A label on the steel cover over a motor drive's power terminals tells fitters that the inside stays live after switching off.

- The text and symbols need a printed field of 50 × 75 mm, upright.
- Its place is a flat, powder-coated surface. From the label's centre, the cover's upper bend begins 44 mm above, and the nearest screw washer is 79 mm to the left.
- It must stay on and readable for the drive's life, in cabinet air up to 50 °C, with occasional wiping.
- It is put on by hand, as one of the last steps.
- 2,000 a year.

The cover's bend limits the height to 88 mm, and the print needs 75. I take 62 × 86 mm, which leaves a margin of 6 mm at the sides and 5.5 mm above and below, and keeps the top edge 1 mm off the bend.

Self-adhesive polyester film, 0.2 mm thick, stands the warmth and wiping that would spoil paper. It is stiff enough to be laid flat by hand without creasing. The corners are rounded to 2 mm, because a sharp corner is where a cloth first lifts a label. A steel-rule die cuts the whole outline in one stroke.

The part in CadQuery (millimetres):

```python
"""Warning label."""

import cadquery as cq

LABEL = (62, 86)
LABEL_T = 0.2

result = (
    cq.Workplane("XY")
    .rect(*LABEL)
    .extrude(LABEL_T)
    .edges("|Z")
    .fillet(2)
)
```
